A plastic cover over a drone's electronics needs a fixing point low on each side of the nose. Please design the piece that joins cover to frame there.

Datum: the cover's inner face and the frame plate's upper face. The cover's wall is 2.4 mm thick and upright. Its M4 screw comes in level, 6.5 mm above the plate. The plate is 2.5 mm thick, and its edge lies about 13 mm inboard of the cover, so there is nothing underneath up to that point. A frame rail stands 35 mm inboard. Above, there is 52 mm of room.

The cover weighs about 0.5 kg and has four such points; in a 2 g pull-up each takes some 2.5 N. It comes off for service, so the thread is used often. Spray and rinse water reach the place. 800 a year.

The load is trivial; what matters is a metal thread that lasts, and reach across the 13 mm gap to the plate. A length of 22 x 14 mm flat bar in 6061-T6 does both. It is sawn to 28 mm, tapped in a jig and anodised, with no milling.

The outer end lies on the cover and takes its M4 screw in 10 mm of thread, 6.5 mm up. Two M3 threads in the underside, 12 mm apart, take screws from below the plate. They sit 21 mm in from the cover, 8 mm inside the plate's edge, and being two they stop the block turning when the cover's screw is driven. They also lie beyond the end of the M4 hole, so the drillings don't meet. At 28 mm the block stays clear of the rail.

The model, in OpenSCAD:

```openscad
// Front canopy block. Screwed to a plate from the plate's other side; its outer end takes a screw of the canopy

$fn = 96;
eps = 0.02;

PITCH = [[3, 0.5], [4, 0.7], [5, 0.8], [6, 1], [8, 1.25]];  // ISO metric coarse
BLOCK = [22, 14];  // the bar
BLOCK_L = 28;
BLOCK_R = 1;
BLOCK_SCREW_Z = 6.5;
BLOCK_SCREWS = [[-6, 21], [6, 21]];

// What drill and tap take away together, from z = 0 upward.
module tapped(size, length) {
    pitch = lookup(size, PITCH);
    d = size - pitch;
    depth = length + 3 * pitch;
    rotate_extrude()
        polygon([
            [0, -eps], [size / 2, -eps], [size / 2, length],
            [d / 2, length], [d / 2, depth], [0, depth + 0.3 * d]
        ]);
}

module block_holes() {
    for (at = BLOCK_SCREWS)
        translate(at) tapped(3, 7);
    translate([0, 0, BLOCK_SCREW_Z]) rotate([-90, 0, 0]) tapped(4, 10);
}

module block() {
    difference() {
        translate([0, BLOCK_L, BLOCK[1] / 2])
            rotate([90, 0, 0])
                linear_extrude(BLOCK_L)
                    offset(r = BLOCK_R) offset(delta = -BLOCK_R)
                        square(BLOCK, center = true);
        block_holes();
    }
}

block();
```
